Close the underside of a robot's cast base. Greased cables lie in the room above, and the grease must stay in while floor dirt stays out. The opening is 320 mm across. Round it runs a machined seat that faces down, 362 mm across, with twelve M4 threads on a 344 mm circle, the first 15° from the front line. The threads run right through the rim into the greased room. The seat lies 8 mm above the floor plate, and everything, screw heads included, has to fit in that gap. The cover carries no load but its own weight and a little grease. It comes off only when the base is unbolted. Yearly need: 1,000.

With only its own weight to carry, this can be a flat disc laser-cut from 2 mm mild steel. It weighs about 1.6 kg. The diameter of 360 mm stays just inside the machined seat and overlaps the opening by 20 mm all round, enough for a bead of liquid gasket. The bead can't stop grease that creeps down the open threads, so the screws go in with threadlocker, which seals them.

Thickness is set by the gap. Two millimetres of sheet and a 4 mm screw head leave 2 mm above the floor plate. The twelve 4.5 mm holes are 90 mm apart along the circle, so the thin rim is pressed onto the gasket at short intervals. There are no bends or ribs, which would only use up the gap.

The model, in OpenSCAD:

```openscad
// Base cover, drawn upside down: z = 0 is the face on the seat, and +z points down to the floor plate.

$fn = 96;
eps = 0.01;

CLEARANCE = 4.5;  // M4

// shuts the core's opening under the cable room, on liquid gasket
BASE_COVER_D = 360;
BASE_COVER_GRIP = 2;
BASE_COVER_SCREWS = 12;
BASE_COVER_SCREWS_D = 344;

module circle_of(count, diameter) {
    for (k = [0 : count - 1])
        rotate([0, 0, 180 / count + 360 * k / count])
            translate([diameter / 2, 0, 0])
                children();
}

module cover() {
    difference() {
        cylinder(d = BASE_COVER_D, h = BASE_COVER_GRIP, $fn = 360);
        circle_of(BASE_COVER_SCREWS, BASE_COVER_SCREWS_D)
            translate([0, 0, -eps])
                cylinder(d = CLEARANCE, h = BASE_COVER_GRIP + 2 * eps);
    }
}

cover();
```
